A control box with mains inside needs its removable cover: front and both sides. A separate flat sheet will close the top, 287 mm up. Datum: the column's face, its centre line and the box's bottom edge; "out" is the distance from the column.

- Back and floor: x = -58.5 to 45.5; the floor, 2 thick, lies 1.5 up and reaches 60.5 out, with front corners of radius 3.7. From x = -53.9 to 40.9 its front edge is cut back to 59.6 out, to clear a bend in the cover.
- M4 nuts: right side, 14 out, 42 and 252 up; floor, 51 out, x = -22 and 9.
- Front (x, up): mains switch 22 × 28.5 at (-22, 260); toggle M6 at (20, 257), M3 screws ±16, ±15; stop button 16 mm at (27, 195); buzzer at (-16, 199), M3 screws ±22, ±24.
- Right side: 12 mm fuse holder, 45 out, 152 up; M4 earth stud, 42 out, 118 up.
- Floor sockets with 25 mm flanges: x = -38, -6.5, 25; 39 out.

No seam may admit a 1 mm probe. 800 a year.

All the openings are in flat sheet, so one laser-cut blank of 1.2 mm DC01 carries them and is then bent. At 800 a year a press tool isn't worth its price.

The blank folds into a U, 107 mm wide, with 4 mm inside radii. Its side walls lap the edges of back and floor with 0.3 mm of play. That goes together easily and still keeps out a 1 mm probe.

At the bottom a lip turns in 17 mm under the floor, so the front seam is covered too and two screws can hold it from below. The corners beside the lip are cut free for the bend, and the floor closes those gaps from inside. The lip is notched round the sockets' flanges.

The buzzer speaks through 35 holes of 2.5 mm in rings rather than one opening, which keeps fingers away from the wiring. The buzzer's mouth is 40 mm wide, so the outer ring has a radius of 18.5 mm, and its holes end 19.75 mm from the middle. At 21 mm radius its 16 holes would lie on the buzzer's flange, and only 19 of the 35 would serve. The cover has its own hole for an earth stud, because painted laps and screws are no safe earth path.

The part in CadQuery (millimetres):

```python
"""Box cover. Its walls lap the edges of back and floor, and the floor closes the reliefs of its lip.

x runs from the column's centre line. The column's face is at y = -50, with out toward -y, and the box's bottom edge is at z = 198.
"""

import math
import cadquery as cq

CLEAR = {3: 3.4, 4: 4.5, 5: 5.5, 6: 6.6, 8: 9, 10: 11}
COLUMN_W = 100
COVER = 1.2
BOX_X0 = -60
BOX_X1 = 47
BOX_Y = -112
BOX_Z0 = 198
BOX_Z1 = 485
BOX_R = 4
BOX_GAP = 0.3
BOX_SIDE_SCREWS, BOX_UNDER_SCREWS, BOX_UNDER_Y = (240, 450), (-22, 9), -101
ROCKER_AT, TOGGLE_AT, STOP_AT, BUZZER_AT = (-22, 458), (20, 455), (27, 393), (-16, 397)
TOGGLE_SCREWS = [(TOGGLE_AT[0] + x, TOGGLE_AT[1] + z) for x in (-16, 16) for z in (-15, 15)]
BUZZER_SCREWS = [(BUZZER_AT[0] + x, BUZZER_AT[1] + z) for x in (-22, 22) for z in (-24, 24)]
SOCKETS, SOCKET_Y, SOCKET_D = (-38, -6.5, 25), -89, 20  # mains, press and hand controller
EARTH_Y = -92
EARTH_Z = 316
FUSE_Y, FUSE_Z, FUSE_D = -95, 350, 12  # mains fuse in the cover's right side


def turned(point, degrees):
    a = math.radians(degrees)
    return point[0] * math.cos(a) - point[1] * math.sin(a), point[0] * math.sin(a) + point[1] * math.cos(a)


def block(x0, x1, y0, y1, z0, z1):
    return cq.Workplane("XY", origin=(x0, y0, z0)).box(x1 - x0, y1 - y0, z1 - z0, centered=False)


SIDE = COLUMN_W / 2
BOX_FLOOR = BOX_Z0 + COVER + BOX_GAP
BOX_FLANGE_Y = -SIDE - 14
BOX_LIP = (BOX_X0 + BOX_R + 2 * COVER, BOX_X1 - BOX_R - 2 * COVER)  # the ends of the cover's lip under the floor

t, edge = COVER, -SIDE - BOX_GAP

# front and sides, bent from one sheet
part = (
    block(BOX_X0, BOX_X1, BOX_Y, edge, BOX_Z0, BOX_Z1 - t)
    .edges("|Z and <Y")
    .fillet(BOX_R + t)
    .faces(">Y or <Z or >Z")
    .shell(-t)
)

# lip under the floor, with a relief at each end
lip = (
    block(*BOX_LIP, BOX_Y, BOX_UNDER_Y + 6, BOX_FLOOR - t, BOX_FLOOR + 10)
    .edges("|X and <Y and <Z")
    .fillet(2 * t)
    .faces(">Y or >Z or <X or >X")
    .shell(-t)
)
part = part.cut(block(BOX_LIP[0] - t, BOX_LIP[1] + t, BOX_Y, BOX_Y + t, BOX_Z0, BOX_FLOOR + t)).union(lip)

# openings in the front
front = cq.Workplane("XZ", origin=(0, BOX_Y, 0))
sound = [turned((r, 0), 360 * k / count) for r, count in ((0, 1), (7, 6), (14, 12), (18.5, 16)) for k in range(count)]  # all within the buzzer's 40 mm mouth
part = (
    part.cut(front.pushPoints([ROCKER_AT]).rect(22, 28.5).extrude(-t))
    .cut(front.pushPoints([TOGGLE_AT]).circle(6.3 / 2).extrude(-t))
    .cut(front.pushPoints([STOP_AT]).circle(16.2 / 2).extrude(-t))
    .cut(front.pushPoints([(BUZZER_AT[0] + x, BUZZER_AT[1] + z) for x, z in sound]).circle(2.5 / 2).extrude(-t))
    .cut(front.pushPoints(BUZZER_SCREWS + TOGGLE_SCREWS).circle(CLEAR[3] / 2).extrude(-t))
)

# holes in the right side
right = cq.Workplane("YZ", origin=(BOX_X1, 0, 0))
part = (
    part.cut(right.pushPoints([(EARTH_Y, EARTH_Z)]).circle(4 / 2).extrude(-t))
    .cut(right.pushPoints([(FUSE_Y, FUSE_Z)]).circle((FUSE_D + 0.3) / 2).extrude(-t))
    .cut(right.pushPoints([(BOX_FLANGE_Y, z) for z in BOX_SIDE_SCREWS]).circle(CLEAR[4] / 2).extrude(-t))
)

# holes in the lip
under = cq.Workplane("XY", origin=(0, 0, BOX_Z0))
part = (
    part.cut(under.pushPoints([(x, SOCKET_Y) for x in SOCKETS]).circle((SOCKET_D + 7) / 2).extrude(2 * t))
    .cut(under.pushPoints([(x, BOX_UNDER_Y) for x in BOX_UNDER_SCREWS]).circle(CLEAR[4] / 2).extrude(2 * t))
)

result = part
```
